- Toothed wheel that drives a rubber track on a small site robot.
- Track: pitch 60 mm, steel cords 4 mm outside its inner face, 30 mm thick in all. A row of holes, each 34 long and 19 wide, runs down the middle.
- Nine pitches must go round per turn, to suit motor speed.
- Hub: turned steel, 46 mm diameter, coaxial, joined permanently. A 54 mm collar on it locates one face of the wheel, 7.5 mm from the track's middle plane.
- Loads: 110 N m peak torque, 1,900 N total pull from the track.
- Runs in mud, sand and grit.
- Ten a year, with no dedicated tooling.

Nine pitches of 60 put the cords on a radius of 86, so the track's inner face runs on an 82 mm root.

Strength is easy. Even with all 1,900 N at the tip of one tooth, 16 mm above its 28 mm foot, the stress is about 16 MPa. Grit is what ends a sprocket, so the material is 450 HB wear plate. It can be laser-cut to final shape, which suits ten a year; the hub is welded in with preheat.

The 15 mm plate leaves 2 mm each side in the 19 mm hole, and the 28 mm tooth foot leaves 3 mm at each end of the 34, which the root fillets take up. Teeth narrow to 12 at a radius of 97 so that they enter freely, with 7 mm root fillets.

Four spokes, 15 wide, leave windows that save weight and let mud fall through.

The model, in FreeCAD:

```python
"""Sprocket."""

import math
import FreeCAD as App
import Part
from FreeCAD import Vector

SPROCKET_TEETH = 9
SPROCKET_ROOT, SPROCKET_TIP, SPROCKET_T = 82, 97, 15  # radii and width
TOOTH_FOOT, TOOTH_TIP = 28, 12
SPROCKET_BOSS, SPROCKET_RIM, SPOKE_W = 36, 68, 15  # the windows' radii, and the spokes between them
SPROCKET_HUB_D = 46


def upright_edges(shape):
    # the shape is centred on z = 0, and so are only its upright edges
    return [e for e in shape.Edges if abs(e.CenterOfMass.z) < 0.01]


def radius_of(edge):
    return math.hypot(edge.CenterOfMass.x, edge.CenterOfMass.y)


def make_sprocket():
    foot = math.sqrt(SPROCKET_ROOT**2 - TOOTH_FOOT**2 / 4)
    z = -SPROCKET_T / 2
    tooth = [
        Vector(foot, -TOOTH_FOOT / 2, z),
        Vector(SPROCKET_TIP, -TOOTH_TIP / 2, z),
        Vector(SPROCKET_TIP, TOOTH_TIP / 2, z),
        Vector(foot, TOOTH_FOOT / 2, z),
    ]
    pitch = 360 / SPROCKET_TEETH
    outline = []
    for i in range(SPROCKET_TEETH):
        turn = App.Rotation(Vector(0, 0, 1), i * pitch)
        half_turn = App.Rotation(Vector(0, 0, 1), (i + 0.5) * pitch)
        next_turn = App.Rotation(Vector(0, 0, 1), (i + 1) % SPROCKET_TEETH * pitch)
        points = [turn.multVec(p) for p in tooth]
        for a, b in zip(points, points[1:]):
            outline.append(Part.LineSegment(a, b).toShape())
        root = half_turn.multVec(Vector(SPROCKET_ROOT, 0, z))
        outline.append(Part.Arc(points[-1], root, next_turn.multVec(tooth[0])).toShape())
    sprocket = Part.Face(Part.Wire(outline)).extrude(Vector(0, 0, SPROCKET_T))
    sprocket = sprocket.makeFillet(7, [e for e in upright_edges(sprocket) if radius_of(e) < SPROCKET_ROOT + 1])
    sprocket = sprocket.makeFillet(3, [e for e in upright_edges(sprocket) if radius_of(e) > SPROCKET_TIP - 1])
    hub = Part.makeCylinder(SPROCKET_HUB_D / 2 + 0.2, 2 * SPROCKET_T, Vector(0, 0, -SPROCKET_T))

    # one window between two spokes
    side = SPOKE_W / 2
    inner = math.sqrt(SPROCKET_BOSS**2 - side**2)
    outer = math.sqrt(SPROCKET_RIM**2 - side**2)
    diagonal = math.sqrt(0.5)
    z = -SPROCKET_T
    a, b = Vector(inner, side, z), Vector(outer, side, z)
    c, d = Vector(side, outer, z), Vector(side, inner, z)
    rim = Vector(SPROCKET_RIM * diagonal, SPROCKET_RIM * diagonal, z)
    boss = Vector(SPROCKET_BOSS * diagonal, SPROCKET_BOSS * diagonal, z)
    window = Part.Wire([
        Part.LineSegment(a, b).toShape(),
        Part.Arc(b, rim, c).toShape(),
        Part.LineSegment(c, d).toShape(),
        Part.Arc(d, boss, a).toShape(),
    ])
    window = Part.Face(window).extrude(Vector(0, 0, 2 * SPROCKET_T))
    window = window.makeFillet(7, upright_edges(window))
    windows = [window.rotated(Vector(0, 0, 0), Vector(0, 0, 1), angle) for angle in (0, 90, 180, 270)]

    for tool in [hub] + windows:
        sprocket = sprocket.cut(tool)
    return sprocket


result = make_sprocket()
Part.show(result)
```
